Design the outermost disc of a 45 mm omni wheel for a small robot on short-pile carpet. It shuts in the outer row of rollers. The datum is the wheel's axis and the face where it meets the next disc, which holds the other half of each roller pin.

Nine rollers lie in that plane, tangent to a 19 mm radius, every 40° from 0°. Each is 7 mm across in the middle, 4.5 mm at its ends and 9 mm long, on a bush 9.4 mm long that turns on a pin 1.5 × 11.8 mm.

From the next disc come a spigot, 7.97 mm across and 1.8 mm high; a 3 mm drive pin at radius 7.5 mm, 180°, 4.5 mm high; and three M1.6 screws at radius 12.5 mm, at 0°, 120° and 240°, 4 mm long. An M3 screw enters the spigot from outside and clamps the wheel.

The wheel carries 3.6 N and 0.12 N m. Six a year.

Acetal slides well against the brass or steel of the roller parts and takes fine threads, so the cover is milled from 4 mm acetal sheet, then tapped.

At 42.2 mm across it stays 1.4 mm inside the rollers' crowns. A 2 mm bevel on the outer edge lets the spokes ride over the carpet's pile.

Each pocket is 9.6 mm wide, 0.1 mm more than the bush at each end, and leaves 0.6 mm under the roller. Half grooves, 0.75 mm deep, take the pins, which rest on 1.1 mm of disc at each end.

A recess of 8 mm, 2 mm deep, centres the cover on the spigot with 0.2 mm left at its end, so the M3 screw pulls the discs together. The 2 mm floor carries that screw's head. The drive pin has a 3.1 mm hole. The three M1.6 threads use the full 4 mm, with 1.6 mm of wall between each and the pocket beyond it.

CAD program (CadQuery, mm):

```python
"""Wheel cover. It lies on its outer face, at z = 0; the face that meets the next disc, the brief's datum, is at z = 4."""

import math
import cadquery as cq

M3_HOLE = 3.4
LEAD_IN = 0.3
WHEEL_D = 45
DRIVE_PIN_R = 7.5
DISC_D, DISC_T, DISC_BORE, DISC_PIN_HOLE = 42.2, 4, 8, 3.1
DISC_BEVEL, COVER_RECESS = 2, 2  # the bevel lets a spoke ride over the carpet's pile
WHEEL_SCREW_R, WHEEL_SCREW_ANGLES = 12.5, (0, 120, 240)
ROLLERS, ROLLER_D, ROLLER_L, ROLLER_SHOULDER_R, ROLLER_END_SLOPE = 9, 7, 9, 4, 45
ROLLER_R = (WHEEL_D - ROLLER_D) / 2
ROLLER_PIN_D = 1.5
POCKET_W, POCKET_GAP, POCKET_CORNER = 9.6, 0.6, 1.05
GROOVE_L, GROOVE_W, GROOVE_CORNER = 12.5, 1.6, 0.62  # 11.9 is free between the corners


def roller_outline():
    """Where the crown, which has the wheel's radius, runs into the shoulder, and where that ends; as (radius, length from the middle)."""
    slope, inner = math.radians(ROLLER_END_SLOPE), WHEEL_D / 2 - ROLLER_SHOULDER_R
    turn = math.asin((ROLLER_L / 2 - ROLLER_SHOULDER_R * math.sin(slope)) / inner)
    return (WHEEL_D / 2 * math.cos(turn) - ROLLER_R, WHEEL_D / 2 * math.sin(turn)), (inner * math.cos(turn) + ROLLER_SHOULDER_R * math.cos(slope) - ROLLER_R, ROLLER_L / 2)


ROLLER_END = roller_outline()[1]


def roller_pocket():
    """The gap round the roller that lies on +x."""
    floor, ends = ROLLER_R - ROLLER_D / 2 - POCKET_GAP, ROLLER_R - ROLLER_END[0] - POCKET_GAP
    return (
        cq.Workplane("XY")
        .moveTo(ends, POCKET_W / 2)
        .threePointArc((floor, 0), (ends, -POCKET_W / 2))
        .lineTo(WHEEL_D / 2, -POCKET_W / 2)
        .lineTo(WHEEL_D / 2, POCKET_W / 2)
        .close()
        .extrude(DISC_T)
        .edges("|Z")
        .edges("<X")
        .fillet(POCKET_CORNER)
    )


def spoked_disc():
    """Half of one row: a pocket for each roller, and half a seat for its pin in the top face."""
    disc = cq.Workplane("XY").circle(DISC_D / 2).extrude(DISC_T).faces("<Z").edges().chamfer(DISC_BEVEL)
    pocket = roller_pocket()
    groove = (
        cq.Workplane("XY", origin=(ROLLER_R, 0, DISC_T))
        .rect(GROOVE_W, GROOVE_L)
        .extrude(-ROLLER_PIN_D / 2)
        .edges("|Z")
        .fillet(GROOVE_CORNER)
    )
    for i in range(ROLLERS):
        angle = i * 360 / ROLLERS
        disc = disc.cut(pocket.rotate((0, 0, 0), (0, 0, 1), angle))
        disc = disc.cut(groove.rotate((0, 0, 0), (0, 0, 1), angle))
    return disc


cover = (
    spoked_disc()
    .faces(">Z")
    .workplane(origin=(0, 0, DISC_T))
    .cboreHole(M3_HOLE, DISC_BORE, COVER_RECESS)
    .edges(cq.selectors.NearestToPointSelector((0, 0, DISC_T)))
    .chamfer(LEAD_IN)
)
cover = (
    cover.faces(">Z")
    .workplane(origin=(0, 0, DISC_T))
    .pushPoints([(-DRIVE_PIN_R, 0)])
    .hole(DISC_PIN_HOLE)
)
cover = (
    cover.faces(">Z")
    .workplane(origin=(0, 0, DISC_T))
    .polarArray(WHEEL_SCREW_R, 0, 360, len(WHEEL_SCREW_ANGLES))
    .hole(1.6)  # M1.6
)

result = cover
```
